In a hub's gear shift, one tube pulls another round the same axle through a spring. When the driven tube is blocked, the driving one may run up to 24.5 degrees ahead, and the spring makes the shift later.

The spring must give at least 0.3 N m at rest and no more than 0.9 N m at full lead. Both tubes are 18.6 mm across outside and 1.2 mm thick, on a 16 mm axle. The spring bears on an edge of each. Heights from a collar below: the driven tube's edge runs from 0 to 4.1 mm, but at full lead a dog on the driving tube closes against it from 2.3 mm up; the driving one's edge is free from 4.3 mm up, beside a slot 19 degrees wide, and another spring begins at 6.5 mm. At rest the driving edge stands 155.5 degrees ahead of the driven one, anticlockwise seen from above. Around it turns a part with a 28 mm bore.

50,000 a year, in grease.

The job is a torsion spring: a short coil round the tubes, with a hook at each end pointing inward over an edge.

With 1.8 mm wire, a mean radius of 11.1 mm and 2.4 turns, the rate is 206,000 × 1.8⁴/(64 × 22.2 × 2.4) = 0.63 N m per radian. Fitted with 45 degrees of preload it gives 0.5 N m, and 0.77 N m at 24.5 degrees more. Bending stress there is about 1,350 MPa, so it is wound from high-strength DH wire and stress relieved.

The coil is right-handed, so the lead winds it tighter, away from the turning part outside. It rises 1.9 mm a turn, which brings the upper hook 4.5 mm above the lower one: one on each tube, within the 6.5 mm of height. The lower hook's top is at 1.9 mm, 0.4 mm below the driving tube's dog. The hooks bend in at 2.2 mm radius and reach right down to the axle, because the load tends to lift them off their edges.

The part in CadQuery (millimetres):

```python
"""Saver spring, drawn as fitted, at rest. Wind it with 45 degrees less between the hooks, at a mean radius of 11.7 mm, or it has no preload.

It draws the driven tube (edge at BAND_BACK) after the driving one (edge at LEG_FRONT), and stores the shift while the driven tube is blocked.
z points up, and the top of the collar below is at z = 25.1.
"""

from math import asin, atan2, cos, degrees, radians, sin
import cadquery as cq

AXLE_R = 8
BAND_BACK = -3
LEG_FRONT = 152.5
COIL_R = 11.1
COIL_PITCH = 1.9
HOOK_R = 2.2
HOOK_TIP_R = AXLE_R
SAVER_WIRE = 1.8
SAVER_TURNS = 2
SAVER_Z = 26.1


def polar(r, angle, centre=(0, 0)):
    return centre[0] + r * cos(radians(angle)), centre[1] + r * sin(radians(angle))


def coil(wire, first, last, z, last_r=HOOK_TIP_R):
    """A torsion spring between hooks that point at the axis from these angles: its wire, hand, coiled angle and tips."""
    angle = abs(last - first) - 2 * HOOK_TURN
    return wire, 1 if last > first else -1, angle, cq.Vector(*polar(HOOK_TIP_R, first), z), cq.Vector(*polar(last_r, last), z + COIL_PITCH * angle / 360)


HOOK_TURN = degrees(asin(HOOK_R / (COIL_R - HOOK_R)))
KNEE_R = polar(COIL_R - HOOK_R, HOOK_TURN)[0]
SAVER_LAP = degrees(SAVER_WIRE / 2 / AXLE_R)
SAVER_COIL = coil(SAVER_WIRE, BAND_BACK - SAVER_LAP, LEG_FRONT + SAVER_LAP + 360 * SAVER_TURNS, SAVER_Z)


def hook(tip, end):
    outward = cq.Vector(tip.x, tip.y, 0).normalized()
    knee = outward * KNEE_R + cq.Vector(0, 0, tip.z)
    return [cq.Edge.makeLine(tip, knee), cq.Edge.makeTangentArc(knee, outward, end)]


def torsion_spring(wire, hand, angle, first, last):
    start = degrees(atan2(first.y, first.x)) + hand * HOOK_TURN
    helix = (
        cq.Wire.makeHelix(COIL_PITCH, COIL_PITCH * angle / 360, COIL_R, cq.Vector(0, 0, first.z), lefthand=hand < 0)
        .moved(cq.Location(cq.Vector(0, 0, 0), cq.Vector(0, 0, 1), start))
        .Edges()[0]
    )
    path = cq.Wire.assembleEdges(
        [*hook(first, helix.startPoint()), helix, *reversed(hook(last, helix.endPoint()))]
    )
    return (
        cq.Workplane(cq.Plane(origin=first, normal=cq.Vector(first.x, first.y, 0)))
        .circle(wire / 2)
        .sweep(path, isFrenet=True, transition="transformed")
    )


result = torsion_spring(*SAVER_COIL)
```
